- Guides the upper part of a sliding tube inside a fixed one, and stops it from being pulled right out.
- Datum: axis of the 10 mm lock pin with the tube locked; z up.
- Sliding tube: 60 mm outside, 1.2 mm wall, with two 8 mm holes at z = 4, ±150° round from the pin.
- Fixed tube: 61.6 mm bore. Above it a lip of 60.3 mm bore has its underside at z = 11.
- The sliding tube must travel 2 mm past the lock before it stops, so that the pin drops in first.
- The pin passes through at z = 0 and must never be touched.
- Side load 0.9 kN when locked; otherwise light sliding.
- Wet and dry seasons; no grease. 200,000 a year.

There is only 0.8 mm between the tubes, so this is a thin moulded band: 0.7 mm thick, which leaves 0.2 mm of play on the diameter. Unfilled PA6 slides dry on aluminium and is springy enough to clip on.

The band is 10 mm high and centred at z = 4. Its square top edge at z = 9 meets the lip after the 2 mm asked for, with about 0.5 mm of radial engagement. The side load is spread to 900 / (61.4 × 10) = 1.5 MPa.

Two 7.8 mm studs reach 1 mm into the tube's holes. The fixed tube keeps them there, because the ring can't lift by 1 mm inside it.

The pin crosses the band's height, so the ring is split with a 16 mm gap, 3 mm clear on each side. Nylon grows when damp: each free arm is about 71 mm long and would lengthen by 1.4 mm at 2% swelling, which still misses the pin.

CAD program (CadQuery, mm):

```python
"""Guide ring 60."""

import math

import cadquery as cq

HANDS = (1, -1)
TUBE_SIZE, TOP_UNDER = (64, 60, 56, 52, 48, 44), 1  # the top tube is this much under its size, to run in a thicker tube
RING_H, RING_T, RING_GAP, STUD_HOLE, STUD_L, STUD_ANGLE = 10, 0.7, 16, 8, 1, 150  # guide ring
TUBE_D = (*TUBE_SIZE[:-1], TUBE_SIZE[-1] - TOP_UNDER)


def make_guide_ring(stage):
    """Runs in the tube below, which keeps its studs in their holes; its square top edge stops against the collar's lip. The lock pin passes through its gap, also when damp has swollen the nylon.
    Here z = 0 is the band's mid-height, 4 mm above the locked pin's axis; the pin comes in from +x."""
    r = TUBE_D[stage] / 2
    r_out = r + RING_T
    h, y = RING_H / 2, RING_GAP / 2
    draft = h * math.tan(math.radians(0.25))
    gap = (
        cq.Workplane("YZ")
        .polyline([(-y - draft, -h), (y + draft, -h), (y, 0), (y + draft, h), (-y - draft, h), (-y, 0)])
        .close()
        .extrude(2 * r)
    )
    ring = (
        cq.Workplane("XZ")
        .polyline([(r + draft, -h), (r_out - draft, -h), (r_out, 0), (r_out - draft, h), (r + draft, h), (r, 0)])
        .close()
        .revolve(360, (0, 0, 0), (0, 1, 0))
        .cut(gap)
    )
    stud = cq.Workplane("YZ").workplane(offset=r - STUD_L).circle(STUD_HOLE / 2 - 0.1).extrude(STUD_L + 0.2)
    for s in HANDS:
        ring = ring.union(stud.rotate((0, 0, 0), (0, 0, 1), s * STUD_ANGLE))
    return ring


result = make_guide_ring(1)
```
